Where a robot vacuum's suction duct meets its blower, the joint has to be airtight against about 3 kPa and keep the blower's hum out of the duct. The duct's flat top has a 27 mm hole; the blower's flat underside, 2 mm above it, has a 26 mm hole on the same axis, and three screws fix that gap. On one side the duct's flat top reaches only 2 mm beyond its hole before it rounds off. The air is filtered and dry, the blower is set down from above once, and 50,000 are needed a year.

A gap of 2 mm between two mouldings varies by a few tenths, so the seal has to be soft. Closed-cell foam lets no air through and damps the hum, and a ring of it is simply cut from sheet on a steel-rule die.

The sheet is 3 mm thick. The 2 mm gap squeezes it by a third, so it still presses when the gap comes out a little large. The bore is 27 mm, like the duct's hole, which keeps it 0.5 mm back from the blower's edge and gives the foam room to bulge without narrowing the inlet.

With 35 mm outside, the ring is 4 mm wide. On the duct's short side only about half of that bears on flat plastic, and this is where I would look first for a leak. The ring is glued to the duct, so that it can't shift while the blower is lowered.

The part in CadQuery (millimetres):

```python
"""Blower gasket."""

import cadquery as cq

EYE_D = 26

outside = EYE_D + 9
bore = EYE_D + 1
z0 = 0
z1 = 3

result = (
    cq.Workplane("XY")
    .workplane(offset=z0)
    .circle(outside / 2)
    .circle(bore / 2)
    .extrude(z1 - z0)
)
```
